A remotely driven carrier has a nose frame that reaches out over its front wheels. This is its right-hand beam, 100 a year. Measure forward from the beam's rear end, and up from its centreline.

- The rear end meets a 40 mm square cross tube.
- A 30 mm square post supports the beam from below at 550 mm.
- A second 40 mm cross tube meets its left side at 765 mm.
- The arm of a front frame lies along its left side and rises forward at 20°. Two M8 bolts, 44 mm apart along the arm about a point at 840 mm, clamp it through the beam.
- An electronics plate lies on top, with M6 screws at 35 and 165 mm driven from above.
- Someone may lean on the front frame: 400 N down at 1,256 mm.

The beam overhangs its post, so the moment there settles the section: 400 N x (1,256 - 550) mm = 282 N m if this beam takes it all. Square tube 40 x 40 x 2 mm in S235 has a modulus of about 3,540 mm³ and sees 80 MPa. It also matches the cross tubes, so the joints are flush.

The beam is 885 mm long, which leaves metal ahead of the arm's bolts. Tightening M8 bolts across a hollow tube would squeeze its walls in. The two cross holes are therefore 12 mm, for sleeves welded through both walls. They lie on the arm's 20° slope, at 819 and 861 mm.

Two 9 mm holes in the top wall take rivet nuts for the electronics plate.

CAD program (CadQuery, mm):

```python
"""Right beam.

It stands on its rear end here: z runs forward from there along the centreline, x points up and y to the right.
So the wall that the program calls RIGHT is the top one.
"""

import math
import cadquery as cq

RIGHT = (1, 0, 0)
AHEAD = (0, 1, 0)


def sin(degrees):
    return math.sin(math.radians(degrees))


def cos(degrees):
    return math.cos(math.radians(degrees))


RAIL = 40
TUBE_WALL = 2
TUBE_INSIDE_R = 1
RIVET_NUT_D = 9
BAY_Y = 115
BEAM_END = 1020
ARM_Y = 975
ARM_RISE = 20
ARM_BOLTS = (-22, 22)
SLEEVE_D = 12  # welded in and the beads dressed off, so that the arm's bolts don't crush the tube
HEAT_SCREW_Y = (170, 300)


def square_tube(side, wall, length):
    """Stock tube, standing on z = 0."""
    inside = side - 2 * wall
    outer = cq.Workplane("XY").rect(side, side).extrude(length).edges("|Z").fillet(TUBE_INSIDE_R + wall)
    inner = cq.Workplane("XY").rect(inside, inside).extrude(length).edges("|Z").fillet(TUBE_INSIDE_R)
    return outer.cut(inner)


wall = RIGHT
rivet_nuts = HEAT_SCREW_Y

start = BAY_Y + RAIL / 2
beam = square_tube(RAIL, TUBE_WALL, BEAM_END - start)

sleeves = (
    cq.Workplane("XZ")
    .pushPoints([(k * sin(ARM_RISE), ARM_Y - start + k * cos(ARM_RISE)) for k in ARM_BOLTS])
    .circle(SLEEVE_D / 2)
    .extrude(RAIL, both=True)
)
beam = beam.cut(sleeves)

# from the centreline out through the one wall
rivet_nut_holes = (
    cq.Workplane(cq.Plane(origin=(0, 0, 0), xDir=AHEAD, normal=wall))
    .pushPoints([(0, y - start) for y in rivet_nuts])
    .circle(RIVET_NUT_D / 2)
    .extrude(RAIL / 2)
)
beam = beam.cut(rivet_nut_holes)

result = beam
```
